A hollow suction bar in a panel gripper is open at both ends and has to be closed airtight, yet come open for cleaning. The bar's end is 120 × 60 mm, with an opening up to 112 × 52 mm. Four M4 threads lie in its corners, 53.5 mm and 23.5 mm from the middle. A rubber gasket, 2 mm thick, covers the rim and must be pressed evenly. Inside there is a vacuum of 0.6 bar. The bars pass close to stacked panels, so no screw head may stand out. With two ends to each of three bars, 1,200 are used a year.

The vacuum helps: over an opening of about 5,200 mm² it presses the cap on with some 310 N. The plate only has to stay flat enough for the gasket between its corner screws.

I laser-cut it from 6061-T6 sheet to the bar's own 120 × 60 mm, so no edge projects. At 4 mm thick, a strip across the 52 mm opening sees about 8 MPa, and the same thickness has room for countersunk M4 heads. The countersinks are 2.2 mm deep and leave 1.8 mm of straight hole beneath, so the heads end flush without cutting through to the gasket.

The four holes are drilled and countersunk in a jig. The plate is alike either way up, so only its countersunk face has to be watched after cleaning.

The part in build123d (millimetres):

```python
"""Bar end cap."""

import math
from build123d import *

DOWN = (0, 0, -1)


def four(x, y):
    return [(x, y), (-x, y), (-x, -y), (x, -y)]


def on_level(points, z):
    return [(x, y, z) for x, y in points]


CLEARANCE = {3: 3.4, 4: 4.5, 5: 5.5, 6: 6.6, 8: 9, 10: 11, 12: 13.5, 16: 17.5, 20: 22}
BAR_WIDE = 120
BAR_HIGH = 60
END_CAP_THICK = 4
BAR_PORTS = four(53.5, 23.5)


def outline(nodes):
    """A face bounded by tangents from node to node, with arcs at the corners and round the circles."""
    spots, count = [Vector(n[0], n[1]) for n in nodes], len(nodes)
    radii = [n[2] if len(n) == 4 else 0 for n in nodes]
    runs = []
    for k in range(count):
        j = (k + 1) % count
        span = spots[j] - spots[k]
        way = span.normalized().rotate(Axis.Z, math.degrees(math.asin((radii[k] - radii[j]) / span.length)))
        out = Vector(way.Y, -way.X)
        runs.append((spots[k] + out * radii[k], spots[j] + out * radii[j], way))
    turns = []
    for k, node in enumerate(nodes):
        (_, start, before), (end, _, after) = runs[k - 1], runs[k]
        if len(node) == 2:
            turns.append([start])
        elif len(node) == 4:
            sweep = math.degrees(math.atan2(before.cross(after).Z, before.dot(after))) % 360
            turns.append([start, spots[k] + (start - spots[k]).rotate(Axis.Z, sweep / 2), end])
        else:
            half = math.radians(before.get_angle(after)) / 2
            back = node[2] * math.tan(half)
            turns.append([start - before * back, start + (after - before).normalized() * node[2] * (1 / math.cos(half) - 1), start + after * back])
    edges = []
    for k, turn in enumerate(turns):
        assert (turn[0] - turns[k - 1][-1]).dot(runs[k - 1][2]) > 0, f"no room for the radius at {nodes[k]}"
        edges.append(Edge.make_line(turns[k - 1][-1], turn[0]))
        if len(turn) == 3:
            edges.append(Edge.make_three_point_arc(*turn))
    return Face(Wire(edges))


def spun(nodes, plane=Plane.XY):
    """A half section (radius, height) turned about a plane's normal."""
    return plane * Solid.revolve(Plane.XZ * outline(nodes), 360, Axis.Z)


def cut(*solids):
    add(list(solids), mode=Mode.SUBTRACT)


def drill(spots, way, *steps, lead=0, point=False):
    """Stepped holes from each spot; a step is (diameter, depth from the spot). lead chamfers the mouth, point leaves the drill's cone."""
    section, top = [(0, 0)], 0
    for diameter, depth in steps:
        section += [(diameter / 2, top), (diameter / 2, depth)]
        top = depth
    if lead:
        section[1:2] = [(steps[0][0] / 2 + lead, 0), (steps[0][0] / 2, lead)]
    cut(*[spun([*section, (0, top + 0.3 * diameter * point)], Plane(spot, z_dir=way)) for spot in spots])


def countersink(spots, way, size, depth):
    drill(spots, way, (CLEARANCE[size], depth), lead=(2.24 * size - CLEARANCE[size]) / 2)


with BuildPart() as cap:
    Box(BAR_WIDE, BAR_HIGH, END_CAP_THICK, align=(Align.CENTER, Align.CENTER, Align.MIN))
    countersink(on_level(BAR_PORTS, END_CAP_THICK), DOWN, 4, END_CAP_THICK)

result = cap.part
```
